- Backs up a cross bar in the lower frame of a model excavator, where two posts stand on the bar.
- Datum: middle of the bar's underside. The bar is 7 mm wide, 3 mm thick and carried by side rails at x = ±34.5.
- M3 × 12 screws pass up at x = ±21, with 6 mm heads below. Above the bar each goes through 2.4 mm of the post's foot and a 2.4 mm nut.
- Wedges on the bar point down at x = ±14.5: 3.2 mm in y, 2 mm in x, 0.8 mm high.
- Each post presses down with 25 N. The bar alone is too weak at its 3.4 mm screw holes; 27 MPa is allowed.
- Fifty a year, used indoors.

At each screw the bar bends under 25 × 13.5 = 340 N mm, with only 3.6 mm of width left beside the hole. Alone it would see 62 MPa. A second leaf under it is the simplest cure, so this is a flat PLA print, 7 mm wide like the bar.

At 3 mm thick it is as stiff as the bar. Bar, strip and the post's foot share the bending, and each 3 mm leaf sees about 25 MPa. The screw still comes 1.2 mm through its nut; above 4.2 mm of thickness it would no longer fill the nut.

The length of 49 mm carries the strip just past the screw heads. Beyond its end the bar is whole again and sees 25 × 10 / 10.5 = 24 MPa. Two mortises in the top face drop over the wedges, so the strip lies in line while the screws go in.

The model, in build123d:

```python
"""Clamp strip. Backs a cross bar under the feet of two posts; two mortises locate it on the bar's wedges.

z = 0 is the strip's underside, 3 mm below the datum on the bar.
"""

from build123d import *

LAYER = 0.2
EDGE = 0.3  # chamfer on bed edges and hole mouths
CORNER_R = 0.6
M3_HOLE = 3.4  # ISO 273 medium
CROSS_BAR = 7
SCREW_X = 21
BRACKET_WEB = 3
BRACKET_IN = 8  # screw to the back of the post's upright web; the wedge lies under the web's middle
KEY_L = 3.2  # wedges under the bar
KEY_W = 2
KEY_H = 0.8
KEY_PLAY = 0.3
STRIP_L, STRIP_T = 49, 3
KEY_X = BRACKET_IN - BRACKET_WEB / 2


def rims(part, radius):
    """The circular edges of that radius."""
    return [e for e in part.edges().filter_by(GeomType.CIRCLE) if abs(e.radius - radius) < 1e-4]


def wedge_key(play=0.0):
    """The wedge that locates the strip, standing on z = 0; with play, its mortise."""
    with BuildPart() as key:
        with BuildSketch(Plane.YZ):
            Trapezoid(KEY_L + 2 * play, KEY_H + min(play, LAYER), 45, align=(Align.CENTER, Align.MIN))
        extrude(amount=KEY_W / 2 + play, both=True)
    return key.part


mortise = wedge_key(KEY_PLAY)
with BuildPart() as strip:
    with BuildSketch():
        RectangleRounded(STRIP_L, CROSS_BAR, CORNER_R)
    extrude(amount=STRIP_T)
    chamfer(strip.edges().group_by(Axis.Z)[0], EDGE)
    with GridLocations(2 * SCREW_X, 0, 2, 1):
        Hole(M3_HOLE / 2)
    chamfer(rims(strip, M3_HOLE / 2), EDGE)
    with Locations((0, 0, STRIP_T)):
        with GridLocations(2 * (SCREW_X - KEY_X), 0, 2, 1):
            add(mortise, rotation=(180, 0, 0), mode=Mode.SUBTRACT)

result = strip.part
```
